Beside the chassis, above the left track's drive motor, we need a shelf for the battery, the controller and part of the fuel tank, about 20 kg in all. Its outer side closes the body behind the track and carries a side panel.

Datum: mid-machine at ground level; x forward, y left, z up, in mm. The chassis side's outer face is y 196, with M8 bolts at x −598, −300, −60 and 280, z 296. The rear wall's face is x −616. The shelf's top is z 320. The panel lies against y 283, with M6 screws at x −270, −70 and 125, z 301.

M6 screws from above, (x, y): (−370, 250), (−130, 250), (−56, 235), (116, 235), (−90, 216), (−90, 260). Nobody can hold a nut below.

The motor, 100 mm in diameter at x −495, starts 7 mm outboard of the chassis side and rises with its track to z 290. 150 a year.

Shelf, fixing leg and outer skirt fold from one sheet of 4 mm S235, as a channel open downwards. The inner leg is 36 mm deep, enough for the four M8 bolts. The skirt reaches down to z 245 at y 283.

The motor rises to z 290, so the rear of the skirt is cut away up to z 292, with a slope back down to full depth ahead of the motor. The inner leg can stay there, because it is only 4 mm thick and ends at y 200, inboard of the motor.

Nine 8.7 mm holes take M6 clinch nuts, six in the top and three in the skirt, so every M6 screw goes in from outside. The channel starts 1 mm clear of the rear wall and ends at x 325, 45 mm past the last bolt. Laser cutting and two bends on a brake suit 150 a year without tooling.

CAD program (build123d, mm):

```python
"""Left deck."""

from build123d import *

SIDES = (-1, 1)  # right, left
FWD = (1, 0, 0)
LEFT = (0, 1, 0)
UP = (0, 0, 1)
CLEAR = {3: 3.4, 4: 4.5, 5: 5.5, 6: 6.6, 8: 9, 10: 11, 12: 13.5, 16: 17.5}  # clearance holes
CLINCH_HOLE = 8.7
TUB, SIDE_T, WALL_T = 188, 8, 4
TUB_OUT = TUB + SIDE_T
REAR = -620
DECK = 320
BODY = 283
DECK_BOLTS = [(x, DECK - 24) for x in (-598, -300, -60, 280)]
SKIRT_SCREWS = [(x, DECK - 19) for x in (-270, -70, 125)]
HEAT_FOOT = (-46, -240)
BATTERY, BATTERY_SIZE = (30, 212), (166, 126, 175)
BATTERY_RODS = [(BATTERY[0] + s * (BATTERY_SIZE[0] / 2 + 3.4), 235) for s in SIDES]
CASE_AT = (-250, 208, 405)
STAND_SCREWS = [(CASE_AT[0] + s * 120, 250) for s in SIDES]
RECEIVER = (70, -240)
FUSE_BOX = (-90, 238)
BOX_SCREWS = 110


def at(point, way=UP, x=None):
    """A place whose z points along way."""
    return Location(Plane(point, x or (LEFT if abs(Vector(way).X) > 0.9 else FWD), way))


def across(spot, y, s):
    """A place at spot (x, z) and y, whose z points to the side s."""
    return at((spot[0], y, spot[1]), (0, s, 0))


def outline(*points):
    """A polygon; a third number rounds that corner."""
    with BuildSketch() as flat:
        Polygon(*[p[:2] for p in points], align=None)
        for x, y, r in (p for p in points if len(p) > 2):
            fillet(flat.vertices().sort_by_distance((x, y, 0))[0], r)
    return flat.sketch


def strip(t, r, *points):
    """The section of a sheet, t thick to the left of the line through points, bent to the inside radius r."""
    spots = [Vector(p) for p in points]
    ways = [(b - a).normalized() for a, b in zip(spots, spots[1:])]
    near, far = [], []
    for p, a, b in zip(spots, [ways[0], *ways], [*ways, ways[-1]]):
        q, turn = p + Vector(0, 0, 1).cross(a + b) * t / (1 + a.dot(b)), a.cross(b).Z
        radii = [(), ()] if abs(turn) < 1e-6 else [(r + t,), (r,)] if turn > 0 else [(r,), (r + t,)]
        near.append((p.X, p.Y, *radii[0]))
        far.append((q.X, q.Y, *radii[1]))
    return outline(*near, *far[::-1])


def bore(d, depth, places):
    """Flat holes in the part that is open, down from each place."""
    with Locations(*places):
        Cylinder(d / 2, depth, align=(Align.CENTER, Align.CENTER, Align.MAX), mode=Mode.SUBTRACT)


RECEIVER_SCREWS, FUSE_SCREWS = [(RECEIVER[0] + s * BOX_SCREWS / 2, RECEIVER[1]) for s in SIDES], [(FUSE_BOX[0], FUSE_BOX[1] + s * 22) for s in SIDES]
DECK_SCREWS = RECEIVER_SCREWS + [HEAT_FOOT] + STAND_SCREWS + BATTERY_RODS + FUSE_SCREWS  # three on the right deck, six on the left
s = 1

with BuildPart() as channel:
    extrude(Plane.YZ.offset(REAR + WALL_T + 1) * strip(WALL_T, 5, (BODY, 245), (BODY, DECK), (TUB_OUT, DECK), (TUB_OUT, DECK - 36)), 940)
    extrude(Plane.XZ * outline((REAR, 240), (-310, 240), (-365, DECK - 28, 20), (REAR, DECK - 28)).moved(Pos(0, 0, -BODY + WALL_T)), -WALL_T, mode=Mode.SUBTRACT)  # clear of the track motor
    bore(CLEAR[8], WALL_T, [across(spot, TUB_OUT, -1) for spot in DECK_BOLTS])
    bore(CLINCH_HOLE, WALL_T, [across(spot, BODY, 1) for spot in SKIRT_SCREWS] + [Pos(x, abs(y), DECK) for x, y in DECK_SCREWS if y * s > 0])

result = channel.part
```
